- A shelf for a robot's circuit board, above its air pump. Datum: the robot's turning axis on the bench; x rearwards, z up.
- Stands on four posts with M3 threads, tops at z = 49 mm, at x = 58 and 108, y = ±19.5.
- Board: 66 x 50 mm, centred on x = 101, with four M3 screws on 57 x 41 mm. It stands on 5 mm spacers, with nuts under the shelf.
- The pump's top is at z = 47.
- The arm's turning shoulder sweeps out to x = 57, at heights above z = 57.
- Pushing in plugs presses down with 20 N at x = 118.
- Dry rooms, in plain sight; 1,000 a year.

A flat plate does this job. It runs from x = 53 to 135, just past the first posts and the board's far edge, and is 50 mm wide like the board.

With 2 mm sheet the top lies at z = 51. That is 6 mm below the sweeping arm, so the front of the deck may reach under it.

The board overhangs the rear posts, so I check there. Of the 20 N, about 16 N lands on the rear spacers, 21.5 mm behind the posts: 340 N mm on some 29 mm³ of section, or 12 MPa. Aluminium 5052 carries that easily.

The plate is laser cut, tumbled and painted white. All eight holes are 3.4 mm, which gives M3 screws room for small errors in posts and board. The corners have a 3 mm radius, so they don't catch hands or leads.

CAD program (OpenSCAD, mm):

```openscad
// Deck. x and y run from the robot's turning axis; z = 0 is the deck's underside, 49 mm above the bench.

$fn = 96;

T = 2; // sheet thickness
M3_HOLE = 3.4;
POSTS = [for (x = [58, 108], y = [-19.5, 19.5]) [x, y]];
DECK_X = [53, 135];
DECK_W = 50;
CORNER_R = 3;
BOARD_X = 101;
BOARD_PITCH = [57, 41];
eps = 0.01;

function grid(pitch, centre = [0, 0]) =
    [for (i = [-1, 1], j = [-1, 1]) [centre[0] + i * pitch[0] / 2, centre[1] + j * pitch[1] / 2]];

BOARD_HOLES = grid(BOARD_PITCH, [BOARD_X, 0]);

module deck() {
    translate([(DECK_X[0] + DECK_X[1]) / 2, 0, 0])
        linear_extrude(T)
            offset(r = CORNER_R)
                offset(delta = -CORNER_R)
                    square([DECK_X[1] - DECK_X[0], DECK_W], center = true);
}

module holes() {
    for (p = concat(POSTS, BOARD_HOLES))
        translate([p[0], p[1], -eps])
            cylinder(h = T + 2 * eps, d = M3_HOLE);
}

difference() {
    deck();
    holes();
}
```
